- Job: stop a battery pack from rattling in its bay inside a robot cleaner.
- The pack is 135 mm long, 38 mm wide and 37 mm high, and weighs 0.4 kg. Its long edges are rounded by 8.5 mm, so the flat on top is 21 mm wide.
- Datum: the middle of that flat. A screwed cover carries the pack from below; the bay's ceiling lies 1.4 mm above the flat.
- Bay and cover are plastic mouldings, so this gap may vary by about 0.4 mm either way.
- Two places are free for the part, centred 35 mm to each side of the middle. The plug's blades come down at x = −26, from 21 mm behind the middle line.
- Shocks of about 5 g from door strips and handling. Dry, up to 40 °C.
- It must stay on the pack while that is pushed in from below.
- 200,000 a year.

The gap can be anything from 1.0 to 1.8 mm, so a rigid spacer would either rattle or keep the cover from closing. Soft polyurethane foam, 2 mm thick, is squeezed in every case: by 0.6 mm nominally, and still by 0.2 at the widest gap.

Each pad is 30 × 26 mm. The 26 mm cover the whole flat and bend slightly over both rounded shoulders, and the pad ends well ahead of the plug's blades. A 5 g shock on 0.4 kg is 20 N. Over the two flats, 2 × 30 × 21 mm, that is 16 kPa.

The pads are cut from sheet with an adhesive back on a steel-rule die, which needs no mould. The adhesive holds them on the pack while it goes in. Corners of 2 mm radius peel less easily than sharp ones. The shape is symmetrical, so either pad fits either place.

CAD program (FreeCAD, mm):

```python
"""Battery pad, drawn about its own middle, with its adhesive side at z = 0 and x along the pack. The two pads sit at x = 35 and x = -35 from the middle of the pack's flat."""

import FreeCAD as App
import Part
from FreeCAD import Vector

foam = Part.makeBox(30, 26, 2, Vector(-15, -13, 0))
corners = [e for e in foam.Edges if e.BoundBox.ZLength > 1]
foam = foam.makeFillet(2, corners)

result = foam
Part.show(result)
```
